- Job: swing a rubber-covered post against a burette, and enclose the spring that drives it and a second lever.
- Datum: pivot axis; z forwards, y towards the stand rod, this lever's arm on the −x side.
- Bearing: 10.93 mm steel bush, from its flange at z −14.15 to the second lever's hub at z −4.3.
- Spring: bore 17.3 mm (16.7 wound), outside 21.1, back at z −10.45. Its leg pushes towards +y at (−10, 9.6, −9.5) with up to 52 N.
- Second lever: sweeps over the +x side of the hub, its back at z 0.
- Sleeve: bored 5.2 mm and 14 deep, at (−48.3, −27), foot at z 6.5.
- Stops: a 12.2 mm round seat at (−52.5, −15.5) at rest; after 33° anticlockwise, a wall from (0, −11.3) to (−25, −14.9) with its back edge at z 4.35.
- Finger load: 60 N at (−52.5, −52).
- Quantity: 30,000 a year. Splashes, ethanol wipes.

Enclosing the spring makes this hub a cup, 26.8 mm across with walls of about 2 mm and a 1.8 mm floor. Die casting in aluminium A380 gives the cup, arm and peg together, and the shape leaves an open-and-shut die freely.

One corner of the cup is square, and its wall takes the spring's leg. The rim drops to z −2.5 where the second lever sweeps over it, and rises to the blade on this lever's own side. A 15.9 mm arbor stands inside the coil. With a 1.4 mm boss behind the floor, the reamed 11 mm bore is 9.55 mm long.

The blade lies well in front of that bearing, so finger load also twists the joint between them. A 3 mm web behind the blade ties it to the cup's side. The blade is 3.5 mm thick to clear the wall's edge, with a 12.3 mm post seat as the closed stop and a flat lug as the open one.

The model, in CadQuery:

```python
"""Left lever."""

from math import asin, atan2, cos, degrees, hypot, radians, sin, sqrt, tan
import cadquery as cq

DRAFT, CORE_DRAFT, ROOT_R = 2, 4, 0.8  # castings: outside faces, inside faces, inside corners
FIXED_X = 52.5
ARM_R = 5.8
NOTCH_Y = 1.6
RIM_H = 6.5
WALL = 2.5
PEG_D, PEG_H = 6, 13
PIVOT_Y, PLAY = 15.5, 0.15  # play at each of the three thrust faces, which stay bare
THRUST_H = 3.1
BORE_D = 11
BORE_MOUTH = 11.8
BLADE_T, TAB_H, PARTING_Z, LEVER_EDGE_R, LEVER_CORNER_R = 3.5, 6.5, 1.5, 1, 1.4
POST = (48.3, -27)
SEAT_D = 12.3  # rests against the fixed post's seat when the jaw is shut
SEAT_POCKET_D, SEAT_POCKET_H = 7, 3.5
CORNER, SCALLOP_END = (23.3, -27.1), (42.8, -43.5)
TAB = [(43, -47.3), (55, -58.8), (57.2, -56.5), (48, -47.8)]
BACK_EDGE = [(49, -21.7), (25.8, -18.3)]
RAMP_Y = (-33.5, -36.5)
CUP_D, CUP_H, CUP_RIM, CUP_EDGE_R = 26.8, 12.6, 2.5, 3  # the left lever's hub, which houses the spring
CUP_FLOOR, CUP_CORNER_R, CUP_BOSS_H = 1.8, 4, 1.4
HEEL = [(26.5, 0.5), (13, CUP_D / 2), (4, CUP_D / 2)]
ROOF_T = 2.3
ARBOR_D, ARBOR_Z = 15.9, -4.3  # each hub carries half of the spring's arbor, and they meet at this height
ROOM_D, ROOM_DRAFT = 22, 2.5  # round the coil
RISER_ANGLES, RISER_R = (103, 232), 3.5  # between these the cup's wall rises to the blade
WEB_ANGLE, WEB_L, WEB_H, WEB_T = 219, 28, 8.5, 3
LUG_ARM, LUG_L, LUG_T = 19.5, 5, 3  # the open stop
SWING = 33  # opens the jaws to 23 mm
WIRE_D, COIL_R, COILS, COIL_PITCH, COIL_Z = 1.9, 9.6, 6, 1.95, 2.2
LEG_L = 10
ROOF_TOP, HUB_END = BLADE_T + ROOF_T, -CUP_H - CUP_BOSS_H
LEVER_Z = -THRUST_H - PLAY - ROOF_TOP
COIL_END = COIL_Z - COILS * COIL_PITCH
EDGE_SLOPE = degrees(atan2(NOTCH_Y, FIXED_X) + asin(ARM_R / hypot(NOTCH_Y, FIXED_X)))
RIM_REACH = (PIVOT_Y - NOTCH_Y) * cos(radians(EDGE_SLOPE)) - WALL - (RIM_H + LEVER_Z + BLADE_T) * tan(radians(CORE_DRAFT))
LUG_ANGLE = SWING - EDGE_SLOPE


def polar(r, angle):
    return r * cos(radians(angle)), r * sin(radians(angle))


def slab(outline, height, draft=DRAFT, edge=0):
    """An outline raised from z = 0 with draft, its far edge rounded; a negative height points down."""
    part = cq.Workplane("XY").placeSketch(outline).extrude(abs(height), taper=draft)
    if edge:
        part = part.faces(">Z").edges().fillet(edge)
    return part if height > 0 else part.mirror("XY")


def pin(d, height, draft=DRAFT, edge=0.5):
    return slab(cq.Sketch().circle(d / 2), height, draft, edge)


def patch(*corners):
    return cq.Sketch().face(cq.Wire.makePolygon([cq.Vector(*corner) for corner in corners], close=True))


def circles(body, d, z):
    """The round edges of diameter d at height z."""
    rounds = body.edges("%CIRCLE").vals()
    return [edge for edge in rounds if abs(2 * edge.radius() - d) < 0.01 and abs(edge.arcCenter().z - z) < 0.01]


def level(body, z, near, far):
    """The edges at height z whose middles lie between near and far from the z axis."""
    flat = [edge for edge in body.edges().vals()
            if all(abs(edge.positionAt(spot).z - z) < 0.01 for spot in (0, 0.5, 1))]
    return [edge for edge in flat if near < hypot(edge.positionAt(0.5).x, edge.positionAt(0.5).y) < far]


def lever_arm():
    """Blade, finger tab, post and stop lug of the right lever; the left one mirrors them."""
    scallop = cq.Edge.makeTangentArc(
        cq.Vector(*SCALLOP_END), cq.Vector(*SCALLOP_END) - cq.Vector(*TAB[0]), cq.Vector(*CORNER)
    )
    wire = (
        cq.Workplane("XY")
        .polyline([SCALLOP_END, *TAB, (TAB[-1][0], POST[1]), *BACK_EDGE, *HEEL, (0, 0), CORNER])
        .threePointArc(scallop.positionAt(0.5), SCALLOP_END)
        .close()
        .val()
    )
    outline = (
        cq.Sketch()
        .face(wire)
        .vertices(-cq.selectors.NearestToPointSelector((*SCALLOP_END, 0)))
        .fillet(LEVER_CORNER_R)
    )
    arm = slab(outline, TAB_H - PARTING_Z).translate((0, 0, PARTING_Z))

    step = (  # the blade lies lower than the tab
        patch((TAB[1][1], TAB_H), (RAMP_Y[1], TAB_H), (RAMP_Y[0], BLADE_T), (CUP_D, BLADE_T),
              (CUP_D, 2 * TAB_H), (TAB[1][1], 2 * TAB_H))
        .vertices(cq.selectors.BoxSelector((RAMP_Y[1] - 1, 0, -1), (RAMP_Y[0] + 1, TAB_H + 1, 1)))
        .fillet(2)
    )
    arm = arm.cut(cq.Workplane("YZ").placeSketch(step).extrude(2 * POST[0]))
    top = [edge for face in arm.faces().vals() if face.normalAt().z > 0.5 for edge in face.Edges()]
    rim = [edge for edge in top if sum(edge.isSame(other) for other in top) == 1]
    arm = arm.newObject(rim).fillet(LEVER_EDGE_R)

    arm = arm.union(slab(outline, -PARTING_Z, edge=LEVER_EDGE_R).translate((0, 0, PARTING_Z)))
    for h in (TAB_H - PARTING_Z, -PARTING_Z):
        arm = arm.union(pin(SEAT_D, h, edge=LEVER_EDGE_R).translate((*POST, PARTING_Z)))
    arm = arm.cut(pin(SEAT_POCKET_D, SEAT_POCKET_H, 6, 1).translate((*POST, 0)))
    arm = arm.union(pin(PEG_D, PEG_H, edge=1).translate((*POST, TAB_H)))
    arm = arm.newObject(circles(arm, PEG_D, TAB_H)).fillet(ROOT_R)

    lug = cq.Sketch().rect(LUG_L, LUG_T).vertices().fillet(0.6)
    return arm.union(  # lies flat on the plate's rim when the jaw is open
        slab(lug, ROOF_T, CORE_DRAFT, 0.3)
        .translate((LUG_ARM, LUG_T / 2 - RIM_REACH, BLADE_T))
        .rotate((0, 0, 0), (0, 0, 1), LUG_ANGLE)
    )


def spring_room(leg_depth):
    """The mouth of the room for the coil, with a square corner whose far wall takes the leg."""
    flare = leg_depth * tan(radians(ROOM_DRAFT))
    r = ROOM_D / 2 + flare
    side, wall = LEG_L + 1 + flare, COIL_R + WIRE_D / 2 + flare
    wire = (
        cq.Workplane("XY")
        .moveTo(side, 0)
        .lineTo(side, wall - 1.5)
        .tangentArcPoint((side - 1.5, wall), relative=False)
        .lineTo(sqrt(r**2 - wall**2), wall)
        .threePointArc((-r, 0), (r, 0))
        .close()
        .val()
    )
    return cq.Sketch().face(wire)


def lead_in(z):
    """The cast chamfer at the back of a lever's bore, by which it goes onto the bush."""
    return pin(BORE_MOUTH, 1, 45, 0).translate((0, 0, z))


def cup():
    """The outside of the left lever's hub, up to the parting; its square corner houses the spring's leg."""
    r = CUP_D / 2
    wire = (
        cq.Workplane("XY")
        .moveTo(-r, 0)
        .threePointArc((0, -r), (0, r))
        .lineTo(CUP_CORNER_R - r, r)
        .tangentArcPoint((-r, r - CUP_CORNER_R), relative=False)
        .close()
        .val()
    )
    return slab(cq.Sketch().face(wire), -PARTING_Z - CUP_H, edge=CUP_EDGE_R).translate((0, 0, PARTING_Z))


def rim_relief(reach):
    """Lowers the cup's rim where it passes under the other lever."""
    start, end = RISER_ANGLES
    sector = patch((0, 0), *[polar(reach, angle) for angle in (end, 300, 0, 70, start)])
    return slab(sector, -PARTING_Z - CUP_RIM, CORE_DRAFT, RISER_R).translate((0, 0, PARTING_Z))


def left_casting():
    """The left lever without its bore."""
    floor = CUP_FLOOR - CUP_H
    lever = cup().cut(rim_relief(CUP_D)).union(lever_arm().mirror("YZ"))

    sections = [  # web behind the blade
        patch((ARBOR_D / 2, -half), (end, -half), (end, half), (ARBOR_D / 2, half))
        .moved(cq.Location(cq.Vector(0, 0, z)))
        for z, end, half in ((PARTING_Z, WEB_L, WEB_T / 2 + 0.4), (-WEB_H, CUP_D / 2, WEB_T / 2))
    ]
    web = cq.Workplane("XY").placeSketch(*sections).loft()
    lever = lever.union(web.rotate((0, 0, 0), (0, 0, 1), WEB_ANGLE))
    lever = lever.newObject(level(lever, 0, CUP_D / 2 - 0.5, CUP_D / 2)).fillet(ROOT_R)

    room = slab(spring_room(TAB_H - COIL_END), floor - TAB_H, ROOM_DRAFT, ROOT_R)
    lever = lever.cut(room.mirror("YZ").translate((0, 0, TAB_H)))
    lever = lever.union(pin(ARBOR_D, ARBOR_Z - PLAY - floor, edge=0).translate((0, 0, floor)))
    # lengthens the bearing
    lever = lever.union(pin(ARBOR_D, -CUP_BOSS_H, CORE_DRAFT).translate((0, 0, -CUP_H)))
    lever = lever.newObject(circles(lever, ARBOR_D, floor) + circles(lever, ARBOR_D, -CUP_H)).fillet(ROOT_R)
    return lever.cut(lead_in(HUB_END))


casting = left_casting()
top = ARBOR_Z - PLAY

result = (
    casting.copyWorkplane(cq.Workplane("XY", origin=(0, 0, top)))
    .pushPoints([(0, 0)])
    .cskHole(BORE_D, BORE_MOUTH, 90, depth=CUP_H)
)
```
